This is the outer of two parallel links in the lower half of a lamp's arm. Its pivots are 290 mm apart. It swings from 80 to 109 degrees above the horizontal.

At each end it straddles a bracket 20 mm wide, with a 0.8 mm nylon washer on either side, and turns on shoulder screws of 5.5 mm whose shoulders leave room for 1 mm of link. Between the brackets runs the inner link, 15.4 mm wide, with springs and a mains lead inside it; the outer link should shield them. The brackets' covers have slots 24.8 mm wide and leave 9 mm behind the line of the pivots.

At 80 degrees the link must stop on a 4 mm cross pin. Measured from the lower pivot, the pin is then 21.5 mm along the link, away from the upper pivot, and 5.6 mm toward its back. It takes 130 N. The link is visible; 20,000 a year.

A channel of 1 mm S355 steel shields the inner link and is stiff for its weight. It is blanked, formed and powder coated. The pivot holes are reamed in line to 5.53 mm, which leaves 0.03 mm of play on the shoulders.

The body is 19.2 mm wide and clears the inner link by 0.9 mm a side. At the ends the flanges step out by 2.2 mm each to 23.6 mm, so they pass outside the washers and still fit the covers' slots. The steps are shallow slopes that a forming tool can press. The back lies 8 mm behind the pivots and is cut away at the ends.

At the lower end both flanges run on as a tail, 26 mm past the pivot, with a round seat for the stop pin. Each takes 65 N at 21.5 mm, or 1.4 N m. At the pivot hole, where the flange is about 14 mm deep, that makes some 70 MPa.

The part in CadQuery (millimetres):

```python
"""Lower link."""

import cadquery as cq

LINK = 290
BACK = 8
SHEET, PLATE_T, PLATE_GAP, NYLON_T = 1, 2, 16, 0.8
PLATE_OUT = PLATE_GAP / 2 + PLATE_T
END_OUT = PLATE_OUT + NYLON_T + SHEET
OUTER_HALF = 9.6
OUTER_CORNER = 3.4
LOWER_DEPTH = 28
BOLT_HOLE = 5.53
TAIL = 26
TAIL_SEAT = (-21.5, BACK - OUTER_CORNER + 1)
STOP_D = 4


def outline(corners):
    """A polygon from corners (x, y) or (x, y, radius)."""
    points = [c[:2] for c in corners]
    sketch = cq.Sketch().polygon(points + points[:1])
    for x, y, r in (c for c in corners if len(c) > 2):
        sketch = sketch.reset().vertices(cq.selectors.NearestToPointSelector((x, y, 0))).fillet(r)
    return sketch.reset()


def outer_form(inset=0):
    """The outer link's outside (or inside): a channel whose ends step out to straddle the plates."""
    step, shift, deep = END_OUT - OUTER_HALF, inset * 0.3, -32

    def channel(half, length):
        profile = outline([
            (deep, inset - half),
            (BACK - inset, inset - half, OUTER_CORNER - inset),
            (BACK - inset, half - inset, OUTER_CORNER - inset),
            (deep, half - inset),
        ])
        return cq.Workplane("YZ", origin=(-30, 0, 0)).placeSketch(profile).extrude(length)

    crease = outline([
        (-45, deep - 10),
        (35.5 - shift, deep - 10),
        (34.5 - shift, -6 - shift, 14),
        (3 - shift, 20),
        (-45, 20),
    ])
    cheek = (
        cq.Workplane("XY", origin=(0, 0, OUTER_HALF - OUTER_CORNER - inset))
        .placeSketch(crease)
        .extrude(OUTER_CORNER + step + 1, taper=50)
    )
    end = cheek.union(cheek.mirror("XY")).intersect(channel(END_OUT, 75))
    return (
        channel(OUTER_HALF, LINK + 60)
        .union(end)
        .union(end.mirror("YZ", (LINK / 2, 0, 0)))
    )


def outer_side(depth):
    corner = BACK - OUTER_CORNER
    return outline([
        (6, BACK + 1),
        (6, corner, 4),
        (-TAIL, corner, 1),
        (-TAIL, -3, 4),
        (11.5, -12.5, 2),
        (16, BACK - depth, 1),
        (LINK - 16, BACK - depth, 1),
        (LINK - 10, -9, 2),
        (LINK + 6, -6, 5),
        (LINK + 6, corner, 4),
        (LINK - 6, corner),
        (LINK - 6, BACK + 1),
    ])


side = cq.Workplane("XY").placeSketch(outer_side(LOWER_DEPTH)).extrude(20, both=True)
bolts = (
    cq.Workplane("XY")
    .pushPoints([(0, 0), (LINK, 0)])
    .circle(BOLT_HOLE / 2)
    .extrude(20, both=True)
)
stop = (
    cq.Workplane("XY")
    .center(TAIL_SEAT[0], TAIL_SEAT[1] + 0.2)
    .circle(STOP_D / 2 + 0.2)
    .extrude(20, both=True)
)

result = outer_form().cut(outer_form(SHEET)).intersect(side).cut(bolts).cut(stop)
```
